Hanging from a robot's wrist, this piece encloses the gripper's 28 mm square motor, which with its encoder is 43.6 mm long, and joins the gripper below to the wrist's adapter above; 50 a year. Heights are from the motor's flange, which stands on the floor of the seat in the gripper's plate, as the piece does: the adapter's rim lies at 57 mm and its plug, 29.8 mm square, reaches 11 mm down with M3 threads at 50 mm, two each in front and behind at x ±11. The gripper's plate has a seat 35.2 mm square and 5 mm deep, with M2 screws coming in from left and right at 2.5 mm, y ±8, and the motor's two thin leads, already plugged in, leave to the right at 22.5 and 40.2 mm, where a lead guard is fixed at 23.5 mm, y ±10. The wrist twists the gripper with up to 3.3 N m.

Square tube already has the right form. A stock size of 34.925 mm (1 3/8 inch) with a 2.4 mm wall fits the lower seat with 0.3 mm to spare and goes over the adapter's plug. It is sawn to 57 mm, then drilled and tapped in a jig. The wall gives an M2 screw six turns of thread, so the gripper's plate and the guard need no nuts.

The leads are plugged in before the tube goes on. A slot 5 mm wide therefore runs from the lower end to the upper lead, and the tube slides down over both. At each lead it opens into a 6 mm hole for a grommet.

The slot makes the tube an open section, which is weak in twist. Even so, with about 125 mm of wall, 3.3 N m gives 3,300 x 3 / (125 x 2.4²) = 14 MPa, which is low for 6063-T6. The sleeve is anodised.

CAD program (CadQuery, mm):

```python
"""Gripper sleeve. Square tube; its lower end on z = 0."""

import cadquery as cq

CLEARANCE = {2: 2.2, 2.5: 2.9, 3: 3.4, 4: 4.5, 5: 5.5, 6: 6.6}
PILOT = 1.5  # depth of the recess that centres a link on an output shaft
MOTOR_28 = dict(front=7, stack=14, rear=9, brake=0, lead=3)
MOTOR_28_L = MOTOR_28["front"] + MOTOR_28["stack"] + MOTOR_28["rear"] + MOTOR_28["brake"]
ENCODER_LEAD_Z = 10.2
LEAD_HOLE = 6
ROLLER_20 = dict(d=20, od=36, b=8)
CASE_SPIGOT = 2
SEAL_SEAT = 4.5
SEAL_LIP = 1.5
ROLL_NECK = 3.5
ROLL_BEARING_Z = -CASE_SPIGOT - ROLLER_20["b"]
ROLL_T = SEAL_LIP + SEAL_SEAT - ROLL_BEARING_Z  # thickness of the carrying link
ROLL_OUT_Z = -ROLL_T - ROLL_NECK
WRIST_DROP = 45
ADAPTER_TOP = -WRIST_DROP + ROLL_OUT_Z + PILOT
ADAPTER_RIM = 3
SLEEVE_SCREW_DROP = 10
SLEEVE_SCREWS = (-11, 11)
SLEEVE = 34.925
SLEEVE_WALL = 2.4
SLEEVE_R = 3
GRIP_TOP = -118
GRIP_BAND = 5
GRIP_MOTOR_Z = GRIP_TOP - GRIP_BAND
SLEEVE_L = ADAPTER_TOP - ADAPTER_RIM - GRIP_MOTOR_Z
BAND_SCREWS = (-8, 8)
GUARD_H = 19
GUARD_Z = -109
GUARD_SCREWS = (-10, 10)
GUARD_SCREW_Z = GUARD_Z + GUARD_H / 2
GRIP_LEAD_Z = GRIP_MOTOR_Z + MOTOR_28["front"] + MOTOR_28["stack"] + MOTOR_28["lead"] / 2
GRIP_ENCODER_LEAD_Z = GRIP_MOTOR_Z + MOTOR_28_L + ENCODER_LEAD_Z
LEAD_SLOT = 5


def square_bar(side, corner):
    return cq.Workplane("XY").rect(side, side).extrude(SLEEVE_L).edges("|Z").fillet(corner)


sleeve = square_bar(SLEEVE, SLEEVE_R).cut(square_bar(SLEEVE - 2 * SLEEVE_WALL, SLEEVE_R - SLEEVE_WALL))

# screw holes through opposite walls
sleeve_screw_z = ADAPTER_TOP - SLEEVE_SCREW_DROP - GRIP_MOTOR_Z
sleeve = sleeve.cut(
    cq.Workplane("XZ")
    .pushPoints([(x, sleeve_screw_z) for x in SLEEVE_SCREWS])
    .circle(CLEARANCE[3] / 2)
    .extrude(SLEEVE, both=True)
)
sleeve = sleeve.cut(
    cq.Workplane("YZ")
    .pushPoints([(y, GRIP_BAND / 2) for y in BAND_SCREWS])
    .circle(2 / 2)
    .extrude(SLEEVE, both=True)
)

# guard screws, lead holes and lead slot in the +x wall only
sleeve = sleeve.cut(
    cq.Workplane("YZ")
    .pushPoints([(y, GUARD_SCREW_Z - GRIP_MOTOR_Z) for y in GUARD_SCREWS])
    .circle(2 / 2)
    .extrude(SLEEVE)
)
sleeve = sleeve.cut(
    cq.Workplane("YZ")
    .pushPoints([(0, z - GRIP_MOTOR_Z) for z in (GRIP_LEAD_Z, GRIP_ENCODER_LEAD_Z)])
    .circle(LEAD_HOLE / 2)
    .extrude(SLEEVE)
)
sleeve = sleeve.cut(
    cq.Workplane("XY", origin=(SLEEVE / 2, 0, 0))
    .rect(2 * SLEEVE_WALL, LEAD_SLOT)
    .extrude(GRIP_ENCODER_LEAD_Z - GRIP_MOTOR_Z)
)

result = sleeve
```
